- In a prosthetic hand, the knuckle frame and the wrist frame are bolted together on the palm side. This part ties them at the back, so that the joint cannot hinge.
- Datum: the lower screw. The upper one is 76 mm straight above it.
- Both are M3 button-head screws, head 5.7 mm, in bosses whose faces lie in one plane.
- The palm-side joint lies 31 mm in front.
- Worst load: 25 kg on one straight finger, 114 mm above the lower screw. 245 N x 114 mm / 31 mm gives about 900 N of push along the line of the screws.
- Room: 4.8 mm to each side of that line, and 3.3 mm behind the bosses, screw heads included.
- Dry, under a cover. 250 a year.

With both bosses in one plane, a straight flat strip is enough: laser cut from 1.5 mm stainless 304, without a bend. Strip and screw head together take 3.15 mm of the 3.3 mm behind the bosses.

The shank is 5 mm wide, so 900 N gives 900/7.5 = 120 MPa, and 900/(3 x 1.5) = 200 MPa where the strip bears on the screws. It will bear on them: a tight M3 stainless screw clamps with about 1,600 N, which at a friction of 0.2 holds only 320 N. Buckling matters more than stress. With both ends clamped flat Euler's formula gives 4π² x 193,000 x 1.41/76² = 1,860 N, but that is 248 MPa, and annealed 304 yields at about 205 MPa. Johnson's formula, which allows for this, gives 205 x (1 - 205/(4 x 248)) x 7.5 = 1,220 N, 1.36 times the load. With ends free to tilt the strip holds only a quarter of Euler's load, 465 N, which is too little. The screws must therefore be tight and the ends must lie flat on their bosses, and I would load-test the joint.

The ends widen to 5.8 mm round 3.2 mm holes, about the size of the screw heads, and run into the shank by 3 mm radii. The holes leave 0.2 mm of play on the M3 screws, which takes up small errors between the two frames. Under the full load the strip slips through this play, at most 0.4 mm over both ends, and the joint gives by up to 0.7 degrees before the strip bears. The screws need threadlocker, so that such slips don't loosen them.

The part in CadQuery (millimetres):

```python
"""Chassis link, lying flat: the lower screw's hole is at the origin, and +y is up in the hand."""

import math
import cadquery as cq

SHEET = 1.5
LINK_Z = (5.5, 81.5)


def polar(r, angle, centre=(0, 0)):
    return centre[0] + r * math.cos(math.radians(angle)), centre[1] + r * math.sin(math.radians(angle))


def chassis_link_outline():
    span = LINK_Z[1] - LINK_Z[0]
    eye, neck = 2.9, 3
    top = (0, span)
    low_right, high_right = (5.5, 3), (5.5, span - 3)
    low_left, high_left = (-5.5, 3), (-5.5, span - 3)
    # direction from the eye's centre to where the straight flank leaves it
    tilt = math.degrees(math.atan2(3, 5.5) - math.acos((eye + neck) / math.hypot(5.5, 3)))
    return (
        cq.Workplane("XY")
        .moveTo(*polar(eye, 180 - tilt))
        .threePointArc((0, -eye), polar(eye, tilt))
        .lineTo(*polar(neck, 180 + tilt, low_right))
        .threePointArc(polar(neck, 180 + tilt / 2, low_right), polar(neck, 180, low_right))
        .lineTo(*polar(neck, 180, high_right))
        .threePointArc(polar(neck, 180 - tilt / 2, high_right), polar(neck, 180 - tilt, high_right))
        .lineTo(*polar(eye, -tilt, top))
        .threePointArc((0, span + eye), polar(eye, 180 + tilt, top))
        .lineTo(*polar(neck, tilt, high_left))
        .threePointArc(polar(neck, tilt / 2, high_left), polar(neck, 0, high_left))
        .lineTo(*polar(neck, 0, low_left))
        .threePointArc(polar(neck, -tilt / 2, low_left), polar(neck, -tilt, low_left))
        .close()
    )


link = (
    chassis_link_outline()
    .extrude(SHEET)
    .faces(">Z")
    .workplane(origin=(0, 0, 0))
    .pushPoints([(0, 0), (0, LINK_Z[1] - LINK_Z[0])])
    .hole(2 * 1.6)
)

result = link
```
